Inside a robot's elbow the cable bundle turns into the forearm, and it has to be held just before that.
- Datum: the first of two M4 threads in a flat lip; the second is 16 mm further along y. x leads from the lip into the opening beside it, z into the elbow.
- The lip ends about 10 mm from the threads.
- Bundle: 16 mm thick, runs along z at x = 32, y = −4.
- It is held by a bought loop clamp with an M4 hole. The clamp's foot lies 10 mm from the bundle's axis, and its hole 18 mm to the side. The hole should be 13 mm deep in the elbow.
- Pull along the bundle: 50 N.
- Fitted from outside, with the clamp already on it.
- 800 a year.

The lip is square to the face that the clamp needs, so an angle with one bend joins them. I cut it by laser from 2 mm DC01, bend it to a 2 mm inside radius and zinc it.

The foot lies on the lip with two 4.5 mm holes. The leg's outer face is 22 mm from them, which puts the bundle at 22 + 10 = 32 mm. It reaches 20 mm into the elbow and has the clamp's hole 13 mm deep, 14 mm to the side of the first thread. That hole is drilled after bending, so the bend's scatter doesn't move it.

The bracket is 28 mm wide. A pull of 50 N acts about 28 mm from the edge of the screw heads and bends the foot with 50 × 28 / (28 × 2² / 6) = 75 MPa, below the 140 MPa at which soft DC01 may yield.

The part in FreeCAD (millimetres):

```python
"""Cable bracket. Holds the cable bundle in the elbow, just before it turns into the forearm. The screws' heads bear on z = 0, and z points into the elbow.
The axes run as in the brief, but its datum, the first thread, lies at x = -74, y = 4, z = 2."""

import FreeCAD as App
import Part
from FreeCAD import Vector
import math

CLEARANCE = {2.5: 2.9, 3: 3.4, 4: 4.5, 5: 5.5, 6: 6.6, 8: 9, 12: 13.5}

CLIP_REACH = 18
BRACKET = (2, 2, -80, -52, 22, (-2, 26))  # thick, bend radius, from x, to the outside of its leg, how long the leg is, y from and to
BRACKET_HOLES = [(-74, 20), (-74, 4)]

t, r, x0, x1, leg, (y0, y1) = BRACKET
bend = Vector(x1 - t - r, y0, t + r)  # the centre of both bend radii
diagonal = Vector(math.sqrt(0.5), 0, -math.sqrt(0.5))

section = Part.Wire([
    Part.LineSegment(Vector(x0, y0, 0), Vector(bend.x, y0, 0)).toShape(),
    Part.Arc(Vector(bend.x, y0, 0), bend + diagonal * (r + t), Vector(x1, y0, bend.z)).toShape(),
    Part.LineSegment(Vector(x1, y0, bend.z), Vector(x1, y0, leg)).toShape(),
    Part.LineSegment(Vector(x1, y0, leg), Vector(x1 - t, y0, leg)).toShape(),
    Part.LineSegment(Vector(x1 - t, y0, leg), Vector(x1 - t, y0, bend.z)).toShape(),
    Part.Arc(Vector(x1 - t, y0, bend.z), bend + diagonal * r, Vector(bend.x, y0, t)).toShape(),
    Part.LineSegment(Vector(bend.x, y0, t), Vector(x0, y0, t)).toShape(),
    Part.LineSegment(Vector(x0, y0, t), Vector(x0, y0, 0)).toShape(),
])
bracket = Part.Face(section).extrude(Vector(0, y1 - y0, 0))

screws = [Part.makeCylinder(CLEARANCE[4] / 2, t + 2, Vector(x, y, -1)) for x, y in BRACKET_HOLES]
clip_screw = Part.makeCylinder(CLEARANCE[4] / 2, t + 2, Vector(x1 - t - 1, CLIP_REACH, 15), Vector(1, 0, 0))
bracket = bracket.cut([*screws, clip_screw])

result = bracket
Part.show(result)
```
